- Pulls down a crank high in a figure from a cam lever in the box under it, to turn the figure's head. Stroke 4.1 mm, four times a minute.
- Datum: the roof of a notch, 2 mm wide and open downward, in the lever's tail. The tail is 2 mm thick and stands 2.4 mm above the roof.
- The rod's line runs 1.8 mm to one side of the tail's mid-plane.
- Top: a clamp with a 1.3 mm blind bore from 282.4 to 290.9 mm above the datum; its screw bears at 284.9 mm.
- On the way: a 1.6 mm guide hole near the top, and a 7 mm bore lower down, centred 2 mm from the rod's line.
- Fitted from below, top end first.
- Load: up to 5 N pull when the head is twisted by hand. If the rod is pushed down, it must stay on the lever.
- 40 a year.

A straight pull of 5 N needs only wire. The 1.3 mm bore calls for 1.2 mm, which also runs freely in the 1.6 mm guide and keeps 0.9 mm from the wall of the 7 mm bore. Stainless 304 does not rust where nobody can oil it, and it can still be bent with pliers at assembly.

The straight part is 288 mm long. Its tip ends 3.7 mm above the clamp's screw and 2.3 mm below the end of the bore, so the length can be set either way.

The foot is a half turn of 1.8 mm radius, which passes the 2 mm tail with 0.2 mm on each side and sits in the notch. The pull bends it with 5 × 1.8 / 0.17 = 53 MPa. So tight a bend raises that 1.33 times on its inside, to 70 MPa, and the pull itself adds 5 / 1.13 = 4 MPa. The worst stress is thus about 75 MPa, and even soft 304 yields only at about 200 MPa. The wire then rises 1.4 mm, and after fitting it is closed by 90 degrees over the tail. About 0.3 mm of play remains, so a push carries the lever along and does not unhook the rod.

The model, in CadQuery:

```python
"""Head rod, drawn with its end closed over the lever's tail.

z = 0 is the centre of the half turn, 0.66 mm above the roof of the notch.
The heights of shoulder, bell crank, cam and lever below count from the underside of the box.
"""

import math
import cadquery as cq

AXIS_X = -2  # neck and shoulder axes
SHOULDER_Z = 362
HEAD_POSE = 10  # turned to her left
CAM_AT = (54, 22)
CAM_R = 16
CAM_LOBES = {"right": (3, 8.5), "left": (2, 11)}
LEVER_AT = (32, 38.5)
LEVER_ARM = 22
LEVER_T = 2
NOSE_R = 2.5
ROD_D = 1.2
ROD_TIP_Z = -4.5
ROD_HOOK = 1.8, 1.4, 90  # radius, return, and the angle by which pliers close its end over the lever's tail, so that it stays in the notch when the rod is pushed
STROKE = {"right": 20, "left": 15, "head": 15}
RAISED = {"right": 0, "left": 1}
CRANK_ARM = 12
CRANK_POSE = 10
NECK_ARM = 8
BELL_Z = 332
BELL_ARM = 12


def sin(a):
    return math.sin(math.radians(a))


def cos(a):
    return math.cos(math.radians(a))


def toward(at, distance, angle):
    return at[0] + distance * cos(angle), at[1] + distance * sin(angle)


def bearing_of(start, end):
    return math.degrees(math.atan2(end[1] - start[1], end[0] - start[0]))


def corner(a, b, opposite):
    return math.degrees(math.acos((a * a + b * b - opposite * opposite) / (2 * a * b)))


def bell_angle(head):
    """How far the bell crank is pulled round at that turn of the head."""
    return math.degrees(math.asin(NECK_ARM * sin(head) / BELL_ARM))


def bell_pull(head):
    return CRANK_ARM * (sin(bell_angle(head)) - sin(bell_angle(-STROKE["head"])))


def arm_pull(name, raised):
    return CRANK_ARM * (sin(CRANK_POSE + RAISED[name]) - sin(CRANK_POSE + RAISED[name] - raised))


LIFT = {name: arm_pull(name, STROKE[name]) for name in CAM_LOBES} | {"head": bell_pull(STROKE["head"])}
PULLED = {name: arm_pull(name, RAISED[name]) for name in CAM_LOBES} | {"head": bell_pull(HEAD_POSE)}
NOSE_FROM_CAM = {name: CAM_R - lift + NOSE_R + PULLED[name] for name, lift in LIFT.items()}
LEVER_TURN = {name: bearing_of(LEVER_AT, CAM_AT) + corner(LEVER_ARM, math.dist(LEVER_AT, CAM_AT), d) for name, d in NOSE_FROM_CAM.items()}
SHOULDER_AT, BELL_AT = (AXIS_X, SHOULDER_Z), (AXIS_X, BELL_Z)
ROD_TOP = {name: toward(SHOULDER_AT, CRANK_ARM, CRANK_POSE) for name in CAM_LOBES} | {"head": toward(BELL_AT, CRANK_ARM, -bell_angle(HEAD_POSE))}
ROD_X = AXIS_X + CRANK_ARM * (1 + cos(CRANK_POSE)) / 2
HOOK_SEAT = math.sqrt((ROD_HOOK[0] - ROD_D / 2) ** 2 - (LEVER_T / 2) ** 2)  # from the roof of the notch up to the hook's centre
HOOK_Z = {name: LEVER_AT[1] + (ROD_X - LEVER_AT[0]) * sin(turn) / cos(turn) + HOOK_SEAT for name, turn in LEVER_TURN.items()}
ROD_L = {name: round(ROD_TOP[name][1] + ROD_TIP_Z - HOOK_Z[name]) for name in ("right", "head")}


def hooked_wire(length, radius, back, closed=0):
    """Straight down to z = 0, round a half turn toward -x, up again, and in by the angle `closed`."""
    path = (
        cq.Workplane("XZ")
        .moveTo(0, length)
        .lineTo(0, 0)
        .threePointArc((-radius, -radius), (-2 * radius, 0))
        .lineTo(-2 * radius, back)
    )
    if closed:
        centre = (-radius, back)
        path = path.threePointArc(toward(centre, radius, 180 - closed / 2), toward(centre, radius, 180 - closed))
    return cq.Workplane("XY").workplane(offset=length).circle(ROD_D / 2).sweep(path)


result = hooked_wire(ROD_L["head"], *ROD_HOOK)
```
